Twelve slots of a 200 V servo motor's stator each need a lining between the steel and the coils that a needle winds into them, 72,000 linings a year. The steel stack is 30 mm long; measured from the motor's axis, a slot opens 2.2 mm wide at 21.3 mm, widens to 6.5 mm at 21.7 mm and to 11 mm at its flat floor at 30.2 mm, with 0.7 mm corner radii. At both ends the slot runs on through a plastic insulator 2.6 mm thick; the wire needs 2.5 mm of creepage to the stack's end, the needle needs 2 mm of free mouth, and the winding reaches 100 C.

The lining has to take little room from the copper, so it is polyester film 0.25 mm thick, cut on a steel-rule die and folded hot over a form.

It follows the slot along the floor, both flanks and the undersides of the tooth tips, with the slot's own 0.7 mm radius at the folds, so it lies against the steel. Its lips end about 2.5 mm apart. They cover nearly all of the tips and still stand back from the 2.2 mm mouth, so the needle cannot catch them.

The length is 30 + 2 x 2.5 = 35 mm. Each end stands out by the creepage distance and lies within the insulator's 2.6 mm, which holds it in place until the coils trap it.

CAD program (CadQuery, mm):

```python
"""Slot liner."""

import math
import cadquery as cq

SLOTS, SHEETS, SHEET_T = 12, 60, 0.5
STACK = SHEETS * SHEET_T
TOOTH_W, TOOTH_NECK, TOOTH_TIP = 5, 21.8, 21.3
SLOT_FLOOR, SLOT_MOUTH, SLOT_R = 30.2, 2.2, 0.7
LINER_T, LINER_OUT, LINER_MOUTH = 0.25, 2.5, 2.6  # it stands out of the stack by the creepage of 250 V, and its lips cover the tooth tips


def slot_corners():
    """Half a slot that lies along +x: the corner of its mouth, where the tooth's flank begins, and the corner at its floor."""
    half = math.radians(180 / SLOTS)
    flank = lambda u: (u * math.cos(half) + TOOTH_W / 2 * math.sin(half), u * math.sin(half) - TOOTH_W / 2 * math.cos(half))
    return (TOOTH_TIP, SLOT_MOUTH / 2), flank(TOOTH_NECK), flank((SLOT_FLOOR - TOOTH_W / 2 * math.sin(half)) / math.cos(half))


def liner_corners():
    """Half of the liner's outer face: the edge of its lip, and its two folds."""
    mouth, neck, floor = (cq.Vector(*p) for p in slot_corners())
    return mouth + (neck - mouth) * ((LINER_MOUTH - SLOT_MOUTH) / 2 / (neck - mouth).y), neck, floor


def inner_fold(before, fold, after):
    """The corner of the liner's inner face at a fold of its outer face."""
    a, b = (before - fold).normalized(), (after - fold).normalized()
    return fold + (a + b) * (LINER_T / a.cross(b).Length)


def prism(corners, radius):
    """A bar as long as the liner, from half its outline, with its neck and floor corners rounded."""
    half = [(p.x, p.y) for p in corners]
    return (
        cq.Workplane("XY")
        .polyline(half + [(x, -y) for x, y in half[::-1]])
        .close()
        .extrude(STACK + 2 * LINER_OUT)
        .edges("|Z")
        .edges(">>X[-1] or >>X[-2]")
        .fillet(radius)
    )


lip, neck, floor = liner_corners()
along = (neck - lip).normalized()
inner = [
    lip,
    lip + cq.Vector(along.y, -along.x) * LINER_T,
    inner_fold(lip, neck, floor),
    inner_fold(neck, floor, cq.Vector(floor.x, -floor.y)),
]
liner = prism([lip, neck, floor], SLOT_R).cut(prism(inner, SLOT_R - LINER_T))

result = liner
```
